A lampholder hangs on the axis of a turning drum, and one part must hold it, lead two thin wires to it and serve as the drum's upper journal. From its lower end, the holder's M10 x 1 entry takes 10 mm. A plastic hub with a 10.5 mm bore turns on it at 30 rpm, from 12.5 to 24.5 mm, and may lift 1.5 mm. An M10 x 1 nut begins at 26 mm. On that lie a 1.5 mm plate, a toothed washer and a second nut, up to 39 mm, and a cable bush screws over the last 7 mm. Lamp and holder weigh 75 g. 10,000 a year.

Wires inside and threads outside make this a tube: mild steel, 10 mm across with a 7 mm bore, cut to 47 mm, threaded at both ends and zinc plated. The 1.5 mm wall leaves about 0.9 mm under the thread, ample for 75 g and for the twist of changing a lamp, and the bore passes both wires easily.

The threads stop short of each other. The lower one is 11 mm long, for the holder. The upper one is 22 mm, for both nuts and the bush. Between them stay 14 mm of plain tube, so the plastic hub runs on a smooth surface with 0.5 mm of play and isn't filed away by a thread. Only when lifted right up to the nut does its top millimetre pass over the thread.

As the plain part is full size, no nut passes it, and both go on from the top.

The model, in FreeCAD:

```python
"""Hollow bolt. M10 x 1 at both ends; the plastic hub runs on the plain middle."""

import FreeCAD as App
import Part
from FreeCAD import Vector

BOLT_L = 47
BOLT_WALL = 1.5

outside = 10
bore = 10 - 2 * BOLT_WALL
length = BOLT_L

result = Part.makeCylinder(outside / 2, length).cut(Part.makeCylinder(bore / 2, length))

Part.show(result)
```
